- Carries a stepper motor's rotor and drives a small gear at its front end. Datum: the motor's mounting face, forward positive.
- Output end: Ø6.35 mm, projecting 21 mm, a standard size. The gear covers the last 11 mm; its bore is 6.37 mm with a flat for a shaft 5.8 mm across, and it must be stopped from sliding back.
- Two ball bearings, 8 mm bore: -9.5 to -2.5 and -38 to -31.
- Two toothed steel stacks, bore 8.2 mm, between -27.5 and -13, pressed on from both ends past the bearing seats. An axially magnetised ring sits between them, and its flux must not pass along the shaft.
- Rear housing ends at -41.
- Torque 0.55 N·m, 2 N·m in a shock; 750 rpm.
- 10,000 a year.

The magnet decides the material: plain steel would carry its flux from one stack to the other, so the shaft is 303 stainless. It is turned from cold-drawn bar, milled for the flat and ground all along.

The diameters step so that everything slides on from its own end. The stacks' seat is Ø8.22, 0.02 mm tight in their bores. The bearing journals are Ø8.005, so a stack passes them with 0.2 mm to spare and doesn't score them. Short cones lead onto the seat.

In front, a cone 1.5 mm long drops to Ø6.35 just behind the mounting face. The flat is 11 mm long and 5.8 mm across, and its end is the gear's stop, with a 0.5 mm radius against cracking. At 2 N·m, even a plain 5.8 mm round would see only 16 × 2,000 / (π × 5.8³) = 52 MPa in torsion. The rear end stops at -38.5, inside the housing.

The model, in OpenSCAD:

```openscad
// Rotor shaft. z = 0 lies on the rear housing's end, 41 mm behind the mounting face, and z points forward.
// The sun is the small gear at the front end.

$fn = 96;

MOTOR_SHAFT_OUT = 21;
// the NEMA 23 shaft and its flat
MOTOR_SHAFT = 6.35;
FLAT_ACROSS = 5.8;
FLAT_R = 0.5;
REAR_H = 11.5;
STACK_H = 18.5;
FRONT_H = 11;
ROTOR_STACK_H = 6.5;
MAGNET_H = 1.5;
SHAFT_D = 8;
SHAFT_END = 2.5;
SHAFT_CONE = 1.5;
ROTOR_BORE = 8.2;
ROTOR_PRESS = 0.02;
JOURNAL_PRESS = 0.005;
SUN_H = 11;
EDGE = 0.3;
Z_FRONT = REAR_H + STACK_H;
Z_FACE = Z_FRONT + FRONT_H;
Z_MID = REAR_H + STACK_H / 2;
ROTOR_H = 2 * ROTOR_STACK_H + MAGNET_H;
Z_ROTOR = Z_MID - ROTOR_H / 2;
Z_MOTOR_TIP = Z_FACE + MOTOR_SHAFT_OUT;

// A solid of revolution from [diameter, z] points.
module turned(points) {
    rotate_extrude()
        polygon([for (p = points) [p[0] / 2, p[1]]]);
}

// [diameter, z] from the sun's end to the rear; the stacks' seat stands over the journals, so that they pass without scoring.
function rotor_shaft_profile() =
    let (journal = SHAFT_D + JOURNAL_PRESS, seat = ROTOR_BORE + ROTOR_PRESS)
    [
        [MOTOR_SHAFT - 2 * EDGE, Z_MOTOR_TIP],
        [MOTOR_SHAFT, Z_MOTOR_TIP - EDGE],
        [MOTOR_SHAFT, Z_FACE],
        [journal, Z_FACE - SHAFT_CONE],
        [journal, Z_ROTOR + ROTOR_H],
        [seat, Z_ROTOR + ROTOR_H - 0.5],
        [seat, Z_ROTOR + 0.5],
        [journal, Z_ROTOR],
        [journal, SHAFT_END + EDGE],
        [journal - 2 * EDGE, SHAFT_END]
    ];

module shaft() {
    difference() {
        turned(concat([[0, Z_MOTOR_TIP]], rotor_shaft_profile(), [[0, SHAFT_END]]));

        // the flat drives the sun, and its end stops it
        rotate([90, 0, 0])
            linear_extrude(2 * MOTOR_SHAFT, center = true)
                translate([FLAT_ACROSS - MOTOR_SHAFT / 2, Z_MOTOR_TIP - SUN_H])
                    offset(r = FLAT_R) offset(delta = -FLAT_R)
                        square([MOTOR_SHAFT, 2 * SUN_H]);
    }
}

shaft();
```
